We need the hinge pin for the knuckle of a haptic glove's finger. It passes through a stack of parts and must come out again for repair.

- The stack, from outside to outside, is 12.2 mm: a 1 mm steel plate, a plastic cheek 2.8 mm thick, a plastic hub 3.6 mm wide in the middle, then a cheek and a plate again, with 0.25 mm of play on both faces of each cheek.
- Bores: 3.0 mm in plates and hub, 3.07 mm in the cheeks.
- The hub may push with 250 N against the two cheeks. The joint swings through 90 degrees by hand.
- The shell's side walls stand 8.5 mm from the stack's middle on both sides, and are fitted after the pin.
- It goes in from one side, past sweat and skin grease in use.
- Quantity: 750 a year.

The pin needs a stop at each end, one of them removable. It has a turned head, 5 mm across and 1 mm thick, and at the other end a groove for a standard 2.3 mm retaining clip. All of it is turned in one chucking from 303 stainless, which cuts well. The sulphur that makes it cut also lets sweat pit it sooner than 304, so look for pits whenever the pin is out.

The shank is 2.95 mm, free in the 3.0 mm bores. If the hub alone carries the load, shear is 250 / (2 x 6.8) = 18 MPa. Bending is 125 N x 2.55 mm over a section modulus of 2.5 mm³, about 126 MPa, which the steel takes.

The groove starts 12.5 mm from the head, so the stack has 0.3 mm of end play and doesn't bind. It is 0.7 mm wide, with 1 mm of pin behind it to hold the clip. The tail then ends 8.1 mm from the middle, inside the side wall. A 0.3 mm chamfer leads it in.

The part in FreeCAD (millimetres):

```python
"""Knuckle pin, along z from the underside of its head; with the head on its plate, the stack's middle is at z = 6.1."""

import FreeCAD as App
import Part
from FreeCAD import Vector

LEAD_IN = 0.3
ROOT_HALF = 5.1
LEAF_T = 1
KNUCKLE_PIN_D, PIN_HEAD_D, PIN_HEAD_T = 2.95, 5, 1
CLIP_GROOVE_D, CLIP_GROOVE_W, PIN_TAIL = 2.3, 0.7, 1  # DIN 6799
KNUCKLE_GRIP = 2 * (ROOT_HALF + LEAF_T) + 0.3


def make_knuckle_pin():
    r, end = KNUCKLE_PIN_D / 2, KNUCKLE_GRIP + CLIP_GROOVE_W + PIN_TAIL
    head = Part.makeCylinder(PIN_HEAD_D / 2, PIN_HEAD_T, Vector(0, 0, -PIN_HEAD_T))
    shank = Part.makeCylinder(r, KNUCKLE_GRIP)
    groove = Part.makeCylinder(CLIP_GROOVE_D / 2, CLIP_GROOVE_W, Vector(0, 0, KNUCKLE_GRIP))
    tail = Part.makeCylinder(r, PIN_TAIL - LEAD_IN, Vector(0, 0, KNUCKLE_GRIP + CLIP_GROOVE_W))
    lead_in = Part.makeCone(r, r - LEAD_IN, LEAD_IN, Vector(0, 0, end - LEAD_IN))
    return head.multiFuse([shank, groove, tail, lead_in]).removeSplitter()


result = make_knuckle_pin()
Part.show(result)
```
